This cover closes the rear of a steel motor can and holds the rear bearing and two live terminals, 1,000,000 a year. Measured from the mounting face, the can's 33.8 mm bore ends at 47.5 in a 35.8 mm rim, with three notches 2.7 mm wide and 2.1 deep at 0° and 5.2 mm to either side, and two 3.4 mm tabs at 90° and 270° that bend inward at 43.8 to 14.2 mm radius. The bearing is 7.08 mm across, from 48.7 to 53.2, with the shaft passing on through; the terminals are 0.5 mm strips, 5.8 mm wide where they pass the cover, standing 13 mm from the axis at 0° and 180°, and each bears 50 N pushed or pulled. Each has 7.4 mm wide shoulders that stop against the cover from inside, ears as wide that are staked out over it from behind, and a 0.2 mm brush leaf riveted to its inner face. Sprung brushes 8 mm from the axis must be held apart from behind while the rotor goes in.

Live terminals and a bearing in one piece need a stiff insulator, so I mould it in PA6-GF30, parted at the flange.

An 8 mm spigot with a wall of about 1.6 mm centres it in the can. Three keys of 2.4 mm leave 0.15 mm on each side of their notches, which holds the brushes' angle within about half a degree. They sit on one side only, so the cover fits one way round.

The bearing's seat is 7.0 mm, 0.08 tight, inside a 10.2 mm boss with a lip that takes the rotor's thrust.

The terminals pass a 2 mm floor through slots of 0.46 mm, 0.04 tight. Posts and ribs grip them inside, and the floor, caught between their shoulders and ears, takes the 50 N either way.

Two pockets let the can's tabs bend in at 43.8. The mould shuts off there without draft and will wear, which I accept to avoid separate screws. Two slots of 1.8 x 4.6 mm admit the pins that hold the brushes apart.

The part in FreeCAD (millimetres):

```python
"""End bell."""

import math

import FreeCAD as App
import Part
from FreeCAD import Vector

CAN_R = 17.9
CAN_L = 47.5
WALL = 1
BORE_R = CAN_R - WALL
KEY_W, KEY_DEPTH, KEY_PLAY, KEY_YS = 2.7, 2.1, 0.3, (-5.2, 0, 5.2)
STAKE_Z = 43.8
BUSH_L = 4.5
REAR_SEAT_D, REAR_BUSH_Z = 7, 48.7
BELL_END, SPIGOT_Z = 50, 39.5
SPIGOT_WALL, SPIGOT_LEAD, FLOOR_T, BELL_FILLET, DRAFT = 1.6, 0.5, 2, 0.4, 0.5
FLOOR_Z = BELL_END - FLOOR_T
RECESS_W, RECESS_Z, RECESS_R = 5.2, 49, 15.6
POCKET_W, POCKET_R = 3.9, 13.8
NICK_W, NICK_DEPTH, NICK_R, NICK_ANGLE = 1.4, 1.8, 15.4, 45
REAR_BOSS_D, REAR_BOSS_END, REAR_HOLE_D = 10.2, 54.5, 4.5
JIG_W, JIG_L, JIG_AT = 1.8, 4.6, (3.1, 7.7)  # for the pins that spread the brushes
POST_SIZE, POST_AT, RIB_SIZE, RIB_AT = (4.6, 3.2), (13.5, 3.4), (2.6, 1.1), (14.7, -2.1)
TAB_T = 0.5
TAB_X = 13
SHOULDER_W = 7.4
NECK_W = 5.8
TAB_PRESS = 0.04
LEAF_T = 0.2

Z_AXIS = Vector(0, 0, 1)


def outward_box(x, z, length, width, height, y=0):
    return Part.makeBox(length, width, height, Vector(x, y - width / 2, z))


def drafted_disc(z, end_z, radius, draft):
    height = abs(end_z - z)
    end_radius = radius - height * math.tan(math.radians(draft))
    return Part.makeCone(radius, end_radius, height, Vector(0, 0, z), Vector(0, 0, end_z - z))


def rectangle(z, x, y, length, width):
    dx, dy = length / 2, width / 2
    corners = [
        Vector(x - dx, y - dy, z),
        Vector(x + dx, y - dy, z),
        Vector(x + dx, y + dy, z),
        Vector(x - dx, y + dy, z),
    ]
    return Part.makePolygon(corners + corners[:1])


def turned(tool, angle=0):
    """The tool at an angle, and again on the opposite side."""
    first = tool.rotated(Vector(0, 0, 0), Z_AXIS, angle)
    return first.fuse(first.rotated(Vector(0, 0, 0), Z_AXIS, 180))


spigot = drafted_disc(CAN_L, SPIGOT_Z, BORE_R, DRAFT)
spigot = spigot.makeChamfer(
    SPIGOT_LEAD, [e for e in spigot.Edges if e.CenterOfMass.z < SPIGOT_Z + 0.01]
)
bell = Part.makeCylinder(CAN_R, BELL_END - CAN_L, Vector(0, 0, CAN_L)).fuse(spigot)
for y in KEY_YS:
    bell = bell.fuse(
        outward_box(0, CAN_L - KEY_DEPTH + KEY_PLAY, CAN_R + 1, KEY_W - KEY_PLAY, KEY_DEPTH, y)
    )
bell = bell.common(Part.makeCylinder(CAN_R, BELL_END))

# the seam of the cavity is turned to lie inside a post
cavity = drafted_disc(FLOOR_Z, SPIGOT_Z, BORE_R - SPIGOT_WALL, -DRAFT).rotated(
    Vector(0, 0, 0), Z_AXIS, math.degrees(math.atan2(POST_AT[1], POST_AT[0]))
)
boss = drafted_disc(BELL_END, REAR_BOSS_END, REAR_BOSS_D / 2, DRAFT)
bell = bell.cut(cavity).fuse(boss).removeSplitter()
bell = bell.makeFillet(
    BELL_FILLET,
    [
        e
        for e in bell.Edges
        if CAN_L + BELL_FILLET < e.CenterOfMass.z < REAR_BOSS_END - BELL_FILLET
        and e.isClosed()
        and e.BoundBox.XMax < BORE_R
    ],
)

# a post and a rib grip each terminal
narrowing = (FLOOR_Z - SPIGOT_Z) * math.tan(math.radians(DRAFT))
post_core = [size - 2 * BELL_FILLET for size in POST_SIZE]
post = Part.makeLoft(
    [
        rectangle(SPIGOT_Z, *POST_AT, *post_core).makeOffset2D(BELL_FILLET - narrowing),
        rectangle(FLOOR_Z, *POST_AT, *post_core).makeOffset2D(BELL_FILLET),
    ],
    True,
    True,
)
rib = Part.makeLoft(
    [
        rectangle(SPIGOT_Z, *RIB_AT, *[size - 2 * narrowing for size in RIB_SIZE]),
        rectangle(FLOOR_Z, *RIB_AT, *RIB_SIZE),
    ],
    True,
    True,
)
bell = bell.fuse(turned(post)).fuse(turned(rib))

bell = bell.cut(Part.makeCylinder(REAR_SEAT_D / 2, REAR_BUSH_Z + BUSH_L))
bell = bell.cut(Part.makeCylinder(REAR_HOLE_D / 2, REAR_BOSS_END))

jig_r = JIG_W / 2
jig_y = JIG_L / 2 - jig_r
slot = Part.Wire(
    [
        Part.LineSegment(Vector(jig_r, -jig_y, 0), Vector(jig_r, jig_y, 0)).toShape(),
        Part.Arc(
            Vector(jig_r, jig_y, 0), Vector(0, JIG_L / 2, 0), Vector(-jig_r, jig_y, 0)
        ).toShape(),
        Part.LineSegment(Vector(-jig_r, jig_y, 0), Vector(-jig_r, -jig_y, 0)).toShape(),
        Part.Arc(
            Vector(-jig_r, -jig_y, 0), Vector(0, -JIG_L / 2, 0), Vector(jig_r, -jig_y, 0)
        ).toShape(),
    ]
)
jig = Part.Face(slot).extrude(Vector(0, 0, REAR_BOSS_END)).translated(Vector(*JIG_AT, 0))
bell = bell.cut(turned(jig))

shoulder = outward_box(TAB_X - LEAF_T, SPIGOT_Z, TAB_T + LEAF_T, SHOULDER_W, FLOOR_Z - SPIGOT_Z)
neck = outward_box(TAB_X, FLOOR_Z, TAB_T - TAB_PRESS, NECK_W, FLOOR_T)
recess = outward_box(RECESS_R, RECESS_Z, CAN_R, RECESS_W, BELL_END - RECESS_Z)
pocket = outward_box(POCKET_R, STAKE_Z, CAN_R, POCKET_W, BELL_END)
nick = outward_box(NICK_R, BELL_END - NICK_DEPTH, CAN_R, NICK_W, NICK_DEPTH)
bell = (
    bell.cut(turned(shoulder))
    .cut(turned(neck))
    .cut(turned(recess))
    .cut(turned(pocket, 90))
    .cut(turned(nick, NICK_ANGLE))
)

result = bell.removeSplitter()
Part.show(result)
```
